Central plate of an electric cylinder whose servo motor lies beside the barrel and drives the ball screw by a belt. 300 a year.

- Datum: screw axis, at the face of the belt case behind the plate; z forward, y away from the motor.
- Motor: axis at y = −65, flange 60 square at z = 10, pilot 50 mm, M4 screws on a 70 mm circle at 45°, through 5.5 mm holes in the flange. It must shift 0.7 mm each way along y to tension the belt.
- Barrel: 50 mm square tube, 44 mm inside, starting at z = 20.
- Screw bearings: an angular-contact pair, matched face to face, 26 mm outside, from z = 7.2 to 23.2, held by a ring with four M3 screws at 17.5 mm radius. A 15 mm spacer passes through behind them.
- Four M4 tie rods run the whole length at x, y = ±19.
- Thrust: 1,700 N either way.

This plate sets how well screw, barrel and motor line up, so spigot, bearing seat and motor pilot are milled in one set-up from a block of 6061-T6. Anodising follows, with the fits masked.

The motor side is 10 mm thick. Round the screw it rises to 20 mm, 50 mm square like the barrel, and ends in a spigot of 43.9 mm that enters the tube by 3 mm.

The bearing seat is 15.8 mm deep for 16 mm of bearings. They stand 0.2 mm proud, so the retaining ring clamps them hard and the screw has no end play. Behind them the bore narrows to 21 mm. That shoulder takes a backward thrust of 1,700 N on 184 mm², about 9 MPa; the ring and its screws take a forward one.

The pilot opening is a slot, 50.1 mm wide and 1.4 mm longer than that along y. It guides the motor sideways while the belt is tensioned. The motor's screws go into M4 threads in the plate. Tie rods pass through 4.5 mm holes.

CAD program (CadQuery, mm):

```python
"""Motor plate."""

import math
import cadquery as cq

TUBE_R = 4
BEARING_GAP = 0.2
BARREL = 50
TIE_ROD_AT = 19
PLATE_S = 60
MOTOR_S = 70
BARREL_S = 80
SPIGOT_D = 43.9
SPIGOT_H = 3
SCREW_BEARING = (10, 26, 8)
RETAINER_R = 17.5
BELT_CENTRES = 65
BELT_SET = 0.7
MOTOR_FLANGE = 60
MOTOR_PILOT = 50
MOTOR_PCD = 70


def polar(r, angle):
    return r * math.cos(math.radians(angle)), r * math.sin(math.radians(angle))


def square(half):
    return [(i * half, j * half) for i in (-1, 1) for j in (-1, 1)]


def tie_rods():
    return square(TIE_ROD_AT)


def motor_screws():
    return [(x, y - BELT_CENTRES) for x, y in (polar(MOTOR_PCD / 2, 45 + 90 * k) for k in range(4))]


def retainer_screws():
    return [polar(RETAINER_R, 90 * k) for k in range(4)]


def motor_plate_outline():
    half, wide, low = BARREL / 2, MOTOR_FLANGE / 2, -BELT_CENTRES - MOTOR_FLANGE / 2
    return [(s * x, y, r) for s in (1, -1) for x, y, r in ((half, half, TUBE_R), (half, -half - 2, 8), (wide, -half - 9, 4), (wide, low, 5))[::-s]]


thickness = MOTOR_S - PLATE_S
top = BARREL_S + SPIGOT_H - PLATE_S

plate = (
    cq.Workplane("XY")
    .polyline([(x, y) for x, y, r in motor_plate_outline()])
    .close()
    .extrude(thickness)
)
for x, y, r in motor_plate_outline():
    plate = plate.edges(cq.selectors.NearestToPointSelector((x, y, thickness / 2))).fillet(r)

barrel = (
    cq.Workplane("XY")
    .rect(BARREL, BARREL)
    .extrude(BARREL_S - PLATE_S)
    .edges("|Z")
    .fillet(TUBE_R)
)
spigot = cq.Workplane("XY").circle(SPIGOT_D / 2).extrude(top)

result = (
    plate.union(barrel)
    .union(spigot)
    .faces(">Z")
    .workplane(origin=(0, 0, top))
    .cboreHole(21, SCREW_BEARING[1], 2 * SCREW_BEARING[2] - BEARING_GAP)
    .pushPoints([(0, -BELT_CENTRES)])
    .slot2D(2 * BELT_SET + MOTOR_PILOT + 0.1, MOTOR_PILOT + 0.1, 90)
    .cutThruAll()
    .pushPoints(tie_rods())
    .hole(4.5)
    .pushPoints(motor_screws())
    .hole(4)
    .pushPoints(retainer_screws())
    .hole(3, 10)
)
```
